This plate carries the hydraulic motor of a dredging auger and a pipe with water jets. Datum is the motor's axis. The motor has a pilot of 82.55 mm and two M10 bolts 106.4 mm apart across the machine, and turns with 140 N m; its shaft must line up with a gearbox below. The plate closes the end of a welded channel, 144 mm wide, whose web lies 72 mm toward the front and whose sides reach 26 mm toward the rear. Two pipe clamps stand at ±103 mm across, 88 toward the front, each with two M6 screws 33 apart. At the rear a pump casing of 112 mm radius stands about a parallel axis 170 mm away. The pump's outlet elbow, 76 mm in diameter, passes the plate with its middle 113 mm to the right, and reaches 49 mm toward the front there. 60 a year, under water.

The motor's bolts thread straight into the plate, since nuts behind it would be hard to reach inside the channel. That sets 10 mm, one diameter of M10 thread. At 140 N m each bolt carries 140/0.1064 = 1.3 kN.

The outline is laser cut from S235. Its front edge is flush with the channel's web, and its sides reach 2 mm past the channel's, for the weld. Two ears, 32 mm wide, reach out to the pipe clamps and save a separate bracket. Toward the rear the plate tapers to a flat edge 52 mm from the axis, which clears the pump casing by more than 5 mm and leaves nearly 11 mm of metal behind the pilot. The outlet elbow is closer: 113 - 38 - 72 = 3 mm from the plate's right side. The ears start 56 mm toward the front, which clears it by nearly 7 mm.

Welding pulls a plate out of true, so the motor's seat is faced and the pilot bored afterwards, in the welded bracket. Both need stock: the blank is cut from 12 mm plate with a hole of 78 mm for the pilot, and 2 mm milled off its whole top leaves the 10 mm drawn here. The gearbox's pilot is bored in the same clamping, which lines up the shafts.

CAD program (CadQuery, mm):

```python
"""Motor plate."""

import cadquery as cq

SIDES = (1, -1)  # left, right
HEAVY = 10
BRACKET_W = 144
BRACKET_TOP = 72
BRACKET_END_LOW = 26
SAE_A_PILOT, SAE_A_BOLTS = 82.55, [(-53.2, 0), (53.2, 0)]  # SAE J744 two-bolt A flange
BAR_AT = (88, 243)
CLAMP_X = 103
CLAMP_BOLT = 16.5
CLAMP_HOLES = [(s * CLAMP_X, k * CLAMP_BOLT - BAR_AT[0]) for s in SIDES for k in SIDES]

half = [(14, 52), (BRACKET_W / 2, BRACKET_END_LOW + 2), (BRACKET_W / 2, -56), (CLAMP_X + 16, -56), (CLAMP_X + 16, -116), (CLAMP_X - 16, -116), (CLAMP_X - 16, -BRACKET_TOP - 4), (BRACKET_W / 2, -BRACKET_TOP)]
plate = (
    cq.Workplane("XY")
    .polyline(half[::-1] + [(-x, y) for x, y in half])
    .close()
    .extrude(-HEAVY)
    .edges("|Z")
    .fillet(5)
    .faces(">Z")
    .workplane(origin=(0, 0, 0))
    .pushPoints([(0, 0)])
    .hole(SAE_A_PILOT)
    .pushPoints(SAE_A_BOLTS)
    .hole(10)
    .pushPoints(CLAMP_HOLES)
    .hole(6)
)

result = plate
```
